- Outer skin on the long side of a floor vehicle; comes off for service.
- Datum: mid-length, the ground, and the panel's outer face. Sizes in mm.
- Frame faces lie directly behind it, with M5 threads at 501 and 709 either side of the middle, 80 and 265 up.
- End covers begin 730 either side.
- Floor plate: edge 30 inside the outer face, underside 30 above the ground, which nothing may go below.
- A load stop, 940 long, rises past the top edge and stands behind it whether up or down; its outer face is 16.6 inside. The deck sheet's top is 321.5 up; its edge is 25 inside the outer face along the stop, and 15 inside beyond the stop's ends.
- Screw heads behind reach to within 7 of the outer face.
- An M22 optical link: 590 left of the middle seen from outside, 215 up.
- Knocks from knees and trolleys, about 200 N. 400 a year.

Most of this panel has nothing behind it, because the load stop moves in the 1,002 mm between the inner screws. Its stiffness must come from its edges. I fold both long edges inward on a sheet of 1.52 mm DC01, which still leaves over 5 mm to the screw heads behind.

The lower return is 27 mm wide and ends 3 mm from the floor plate, so it also closes the gap underneath. The upper one is only 13.5 mm, which leaves 3 mm to the rising stop, and 1.5 mm to the deck sheet beyond the stop's ends. Its top is 322 mm up, level with the deck sheet to half a millimetre. This edge is the weak one: its second moment of area is about 1,000 mm⁴, so 200 N at its middle would push it in by 200 × 1,002³ / (192 × 210,000 × 1,000) = 5 mm, even with its ends held fast. A hard knock therefore presses it against the stop, which backs it, at the cost of some paint.

At 1,458 mm the panel is 1 mm short of the end cover at each end. Eight screws hold it, in 6.5 mm holes that let it be shifted until the seams are even.

The link's hole is off the middle. Turned round, the panel fits the other side, and the link is again on the left.

The model, in build123d:

```python
"""Side panel. x = 0 is its outer face; z = 0 is its lower edge, 30 above the ground."""

from itertools import pairwise
from build123d import *

PANEL_T = 1.52
COVER_R = 2
CLEARANCE = {3: 3.4, 4: 4.5, 5: 5.5, 6: 6.6, 8: 9, 10: 11, 12: 12.5, 16: 17, 22: 22.5}  # holes for screws and panel fittings
HALF_WIDTH = 650
GROUND_GAP = 30
BULKHEAD_Y = 730  # half the frame's length
SEAM = 0.5
PANEL_TOP, PANEL_RETURNS, PANEL_SCREW_Z = 322, (13.5, 27), (80, 265)
END_FLANGE = 35
RIB_Y = 480
LINK_AT = (-590, 215)
SIDES = (-1, 1)
RIGHT = (1, 0, 0)


def facing(at, way):
    """A place with its z axis along way; its x axis is the vehicle's x, or its y where way lies along x."""
    return Location(Plane(origin=at, z_dir=way, x_dir=(0, way[0], 0) if abs(way[0]) == 1 else RIGHT))


SIDE_PANEL = Pos(HALF_WIDTH, 0, GROUND_GAP)
LINK = facing((HALF_WIDTH, *LINK_AT), RIGHT)
PANEL_SCREWS = [facing((HALF_WIDTH, side * y, z), RIGHT) for side in SIDES for y in (RIB_Y + END_FLANGE - 14, BULKHEAD_Y - END_FLANGE + 14) for z in PANEL_SCREW_Z]


def folded(line, t, radius, plane):
    """Section of a folded sheet that lies to the left of line; radius is the inside radius of all bends, or a list with one for each."""
    points = [Vector(p) for p in line]
    ways = [(b - a).normalized() for a, b in pairwise(points)]
    lefts = [Vector(-way.Y, way.X) for way in ways]
    shifts = [lefts[0], *((a + b) / (1 + a.dot(b)) for a, b in pairwise(lefts)), lefts[-1]]
    others = [p + shift * t for p, shift in zip(points, shifts)]
    radii = radius if isinstance(radius, list) else [radius] * len(line)
    with BuildSketch() as strip:
        Polygon(*points, *others[::-1], align=None)
        for k, r in zip(range(1, len(line) - 1), radii):
            inner, outer = (others[k], points[k]) if ways[k - 1].cross(ways[k]).Z > 0 else (points[k], others[k])
            fillet(strip.vertices().sort_by_distance(inner)[0], r)
            fillet(strip.vertices().sort_by_distance(outer)[0], r + t)
    return plane * strip.sketch


def holes(places, d, own=Location(), reach=14):
    """Through holes in line with places; own is where the piece lies among them."""
    with Locations(*[own.inverse() * place for place in places]):
        Hole(d / 2, reach)


height = PANEL_TOP - GROUND_GAP
with BuildPart() as panel:
    extrude(folded([(-PANEL_RETURNS[1], 0), (0, 0), (0, height), (-PANEL_RETURNS[0], height)], PANEL_T, COVER_R, Plane.XZ), BULKHEAD_Y - 2 * SEAM, both=True)
    holes(PANEL_SCREWS, CLEARANCE[5] + 1, SIDE_PANEL)
    holes([LINK], CLEARANCE[22], SIDE_PANEL)

result = panel.part
```
